Cover for two meter terminals, sealed by the utility; the connections must stay visible. Datum: centre of the terminal block's deck, x across, front toward the wires, z up; mm.

- Deck: 60.5 x 31.5. A barrier on its centre, 25 x 27.5 and 3 high, holds an M3 thread.
- Terminals at x = ±21.5: washers 13 x 12; screw heads 9.5 in diameter, tops at z 7.2, or 9.5 over the thickest wire.
- Wires, 4 over their insulation, leave in front at z 1 to 5. Some fitters bring ring lugs, up to 10 wide, from behind.
- Sealing screw: M3 x 6; head 5.6 in diameter and 6.3 high, with a 1.5 cross hole 2.8 above its seat. Seal wire is up to 1.

A 12 mm finger must not get in. Room above: 29. Flame class V-0, indoors. 50,000 a year; one side core at most.

Visible connections and flame class lead to clear PC V0, moulded in a polished tool.

Two hoods, 12 mm high with 1.3 mm walls, cover the terminals. Inside they reach 10.7 mm, which clears a raised screw head by 1.2 mm. Between them a sunken floor rests on the barrier, and the sealing screw clamps it there. The rim stays 0.2 mm above the deck, so the barrier takes the load. The tall screw head ends at 10.6 mm, below the hoods' tops.

Wires leave through front arches of 5.4 × 5.5 mm, too small for a finger. Arches of 11 × 8.5 mm behind are closed by tabs with 0.4 mm skins at their sides, to be cut out only for lugs.

All arches open to the rim, so the core of the mould forms them. Only the 1.5 mm eye for the seal wire, in the front wall, needs a side pin.

CAD program (CadQuery, mm):

```python
"""Terminal cover."""

from math import radians, tan
import cadquery as cq

DRAFT = 1
SLOPE = tan(radians(DRAFT))
BARRIER_HIGH = 3
TERMINAL_PITCH = 43
COVER, COVER_HIGH, COVER_T, COVER_R, COVER_GAP = (60, 31), 12, 1.3, 2, 0.2
TROUGH_W, BRIDGE_HIGH = 25, 8.3
ARCH, ARCH_R, REAR_ARCH, REAR_ARCH_R, ARCH_DRAFT = (5.4, 5.5), 2.3, (11, 8.5), 3, 3
KNOCKOUT, KNOCKOUT_SKIN = (8.5, 1), 0.4
SEAL_HOLE, SEAL_EYE_Z, SEAL_NICK = 1.5, 5.8, 1.2
M3_CLEAR = 3.4
TROUGH_Z = BARRIER_HIGH + COVER_T
TERMINALS = [(i * TERMINAL_PITCH / 2, 0) for i in (-1, 1)]


def drafted(width, depth, z0, z1, at=(0, 0)):
    """A rectangle extruded from z0 to z1; it narrows by the draft on its way."""
    start = cq.Plane(origin=(at[0], at[1], z0), xDir=(1, 0, 0), normal=(0, 0, z1 - z0))
    return cq.Workplane(start).rect(width, depth).extrude(abs(z1 - z0), taper=DRAFT)


def hoods(inset=0):
    """The cover's two hoods: their outside, or with an inset the room in them."""
    hood_w = (COVER[0] - TROUGH_W) / 2
    return (
        drafted(hood_w - 2 * inset, COVER[1] - 2 * inset, COVER_GAP, COVER_HIGH - inset, at=((TROUGH_W + hood_w) / 2, 0))
        .edges()
        .filter(
            lambda e: e.Center().z > BRIDGE_HIGH
            or (e.Center().x > TERMINAL_PITCH / 2 and e.Center().z > COVER_T)
        )
        .fillet(COVER_R - inset)
        .mirror("YZ", union=True)
    )


def cover_room():
    """The room in the hoods and under the trough."""
    return hoods(COVER_T).union(
        drafted(TERMINAL_PITCH, COVER[1] - 2 * COVER_T, COVER_GAP, BARRIER_HIGH)
    )


def arches(size, radius, way):
    """An arch at each terminal, toward the front (1) or the back (-1)."""
    outline = cq.Sketch().trapezoid(*size, 90 - ARCH_DRAFT).vertices(">Y").fillet(radius)
    return (
        cq.Workplane("XZ")
        .pushPoints([(x, size[1] / 2) for x, _ in TERMINALS])
        .placeSketch(outline)
        .extrude(way * COVER[1])
    )


def knockouts():
    """The wide arches behind are shut by a tab with a thin skin at each side, which the fitter cuts out for a lug."""
    spread = 2 * SLOPE * (COVER_HIGH - COVER_GAP)
    tabs = drafted(
        KNOCKOUT[0] + spread,
        2 * KNOCKOUT[1] + spread,
        COVER_HIGH,
        COVER_GAP,
        at=(TERMINAL_PITCH / 2, COVER[1] / 2),
    ).mirror("YZ", union=True)
    return (
        arches(REAR_ARCH, REAR_ARCH_R, -1)
        .intersect(drafted(COVER[0] - 2 * KNOCKOUT_SKIN, COVER[1] - 2 * KNOCKOUT_SKIN, COVER_GAP, COVER_HIGH))
        .cut(tabs)
    )


lean = 2 * SLOPE * (BRIDGE_HIGH - COVER_GAP)
cover = (
    hoods()
    .union(drafted(TROUGH_W + 2 * COVER_T, COVER[1], COVER_GAP, BRIDGE_HIGH))
    .cut(cover_room())
    # The trough's floor is clamped on the barrier by the sealing screw
    .cut(drafted(TROUGH_W + lean, COVER[1] - 2 * COVER_T - lean, BRIDGE_HIGH, TROUGH_Z))
    .cut(cq.Workplane("XY").circle(M3_CLEAR / 2).extrude(COVER_HIGH))
    .cut(arches(ARCH, ARCH_R, 1))
    .cut(knockouts())
    # Eye and nick for the seal wire
    .cut(cq.Workplane("XZ").center(0, SEAL_EYE_Z).circle(SEAL_HOLE / 2).extrude(COVER[1]))
    .cut(cq.Workplane("XZ").center(0, BRIDGE_HIGH).circle(SEAL_NICK / 2).extrude(COVER[1]))
)

result = cover
```
